- Backbone of a carriage that climbs a mast: joins the guide blocks, the drive arm and a cross-beam.
- Datum: guide rail's centreline (y) and beam's mid-height (z).
- Mast side: two blocks, 34 wide and 57 long, centred at z -55 and +5, each with four M4 threads on 26 × 26.
- Mast side: edge of a 12 mm drive arm at y -121, from z -51.5 to +25, held by M6.
- Mast side: a switch on two M3 screws at y 72, z ±7.
- Other side: a beam 60 high, z -30 to +30, with M6 slot nuts at z ±15. It must lie flat.
- Rubber buffers, 20 in diameter, centred at y -16, end the travel above and below. The blocks must not touch them.
- Load: 60 N·m in the plate's plane.
- 100 a year.

Three neighbours bolt to one flat part, so it is a plate: 12 mm 6061, laser-cut to outline, with the holes made on a mill, which places them better than the laser.

The beam covers most of the screws that come from its side, so their heads must sink. M4 heads go 4.5 deep and M6 heads 6.5 deep. That still leaves 5.5 mm under the M6 heads, which is what the 12 mm is for.

The beam's own four screws enter from the mast side, at y -145 and +105. Over that 250 mm, 60 N·m is only 240 N a side.

A tongue runs from z -105 to +55. The blocks end at -83.5 and +33.5, so the plate meets each buffer 21.5 mm before they could. A lead of 1.5 mm would be too little: the buffers stand out 4 mm past the plate's mast side, in the blocks' way, and a rubber 20 long gives 1 mm for about 55 N, so the lift drive's 380 N squash it by 7 mm and the blocks would run into it. A hit at the full 600 mm/s squashes it further: about 15 kg bring 2.7 J, which take 10 mm before the drive's push is added. The tongue therefore leads the blocks by more than the buffer's whole length, so they cannot touch it however far it is squashed. Against a lead of 1.5 mm, that costs 20 mm of travel each way. The switch finds its flag just above the lower stop, so the frame's designer is asked to raise that flag by the same 20 mm. Beside the tongue the plate's top stays at z +35, so that the switch's cable can pass over it. The tongue reaches to y -29 to lie over the buffers.

On the arm's side the plate drops to z -51.5 and backs the arm's whole edge. All corners are rounded to 7 mm.

The model, in FreeCAD:

```python
"""Carriage plate.

y counts from the mast's middle, so the guide rail's centreline, the brief's y 0, is at y 15 here; z is the brief's.
x counts from the mast's face, and the plate's mast side looks along +X.
"""

import FreeCAD as App
import Part
from FreeCAD import Vector

X = Vector(1, 0, 0)
BOTH = (-1, 1)
PITCH = {3: 0.5, 4: 0.7, 5: 0.8, 6: 1.0, 8: 1.25, 10: 1.0}  # M10 is the fine thread of hose fittings
CLEARANCE = {3: 3.4, 4: 4.5, 5: 5.5, 6: 6.6}
COUNTERBORE = {3: 6, 4: 8, 5: 10, 6: 11}
DRILL_POINT = 0.3  # of a 118 degree drill, in diameters
GRID, HALF = 30, 15
SHEET = 1.5
MAST_GAP = 12
GUIDE_BLOCK, GUIDE_BLOCK_HOLES = (34, 24, 57), (26, 26)  # width, height over the rail's foot, length
BEAM_SCREWS_Y = (-130, 120)
CARRIAGE_T, CARRIAGE_Y, CARRIAGE_TOP = 12, (-142, 132), 35
TONGUE_Y, TONGUE_Z = (-14, 36), (-105, 55)  # it leads the guide blocks by more than a buffer's length
LIFT_BLOCKS_Z = (-55, 5)
ARM_Y = (-112, -100)
ARM_TOP = 25
BOX_Z = (-53, 29)
FRAME_Y = 2 * GRID + MAST_GAP
LIFT_SWITCH_Y = FRAME_Y + HALF
CARRIAGE_X = -GUIDE_BLOCK[1]
BOX_FLOOR = BOX_Z[0] + SHEET


def row(count, pitch, middle=0):
    return [middle + pitch * (k - (count - 1) / 2) for k in range(count)]


def corners(width, height):
    return [(i * width / 2, j * height / 2) for i in BOTH for j in BOTH]


def middle(span):
    return (span[0] + span[1]) / 2


def about(size, centre=0):
    return (centre - size / 2, centre + size / 2)


def clear(size, along, depth, places, counter=0):
    """Clearance holes that enter at `places` and run `along`; `size` is their screw's thread."""
    tools = []
    for p in places:
        tools.append(Part.makeCylinder(CLEARANCE[size] / 2, depth, p, along))
        if counter:
            tools.append(Part.makeCylinder(COUNTERBORE[size] / 2, counter, p, along))
    return tools


def tapped(size, along, depth, places):
    """Blind tapped holes, with the drill's run-out and point below the thread."""
    core = size - PITCH[size]
    drill_depth = depth + 3 * PITCH[size]
    tools = []
    for p in places:
        tools.append(Part.makeCylinder(size / 2, depth, p, along))
        tools.append(Part.makeCylinder(core / 2, drill_depth, p, along))
        tools.append(Part.makeCone(core / 2, 0, DRILL_POINT * core, p + along * drill_depth, along))
    return tools


PLATE_BACK = CARRIAGE_X - CARRIAGE_T
LIFT_BLOCK_BOLTS = clear(4, X, CARRIAGE_T, [Vector(PLATE_BACK, HALF + y, z + dz) for z in LIFT_BLOCKS_Z for y, dz in corners(*GUIDE_BLOCK_HOLES)], counter=4.5)
ARM_BOLTS = clear(6, X, CARRIAGE_T, [Vector(PLATE_BACK, middle(ARM_Y), z) for z in row(3, 26, middle((BOX_FLOOR, ARM_TOP)))], counter=6.5)
BEAM_BOLTS = clear(6, -X, CARRIAGE_T, [Vector(CARRIAGE_X, y, z) for y in BEAM_SCREWS_Y for z in (-HALF, HALF)])
SWITCH_HOLES = tapped(3, -X, 7, [Vector(CARRIAGE_X, LIFT_SWITCH_Y, z) for z in about(14)])
CARRIAGE_PLATE_HOLES = LIFT_BLOCK_BOLTS + ARM_BOLTS + BEAM_BOLTS + SWITCH_HOLES

outline = [
    (CARRIAGE_Y[0], BOX_FLOOR),
    (TONGUE_Y[0], BOX_FLOOR),
    (TONGUE_Y[0], TONGUE_Z[0]),
    (TONGUE_Y[1], TONGUE_Z[0]),
    (TONGUE_Y[1], -GRID),
    (CARRIAGE_Y[1], -GRID),
    (CARRIAGE_Y[1], CARRIAGE_TOP),
    (TONGUE_Y[1], CARRIAGE_TOP),
    (TONGUE_Y[1], TONGUE_Z[1]),
    (TONGUE_Y[0], TONGUE_Z[1]),
    (TONGUE_Y[0], CARRIAGE_TOP),
    (CARRIAGE_Y[0], CARRIAGE_TOP),
]
points = [Vector(PLATE_BACK, y, z) for y, z in outline]
plate = Part.Face(Part.makePolygon(points + points[:1])).extrude(X * CARRIAGE_T)
plate = plate.makeFillet(7, [e for e in plate.Edges if e.BoundBox.XLength > CARRIAGE_T / 2])
plate = plate.cut(CARRIAGE_PLATE_HOLES)

result = plate
Part.show(result)
```
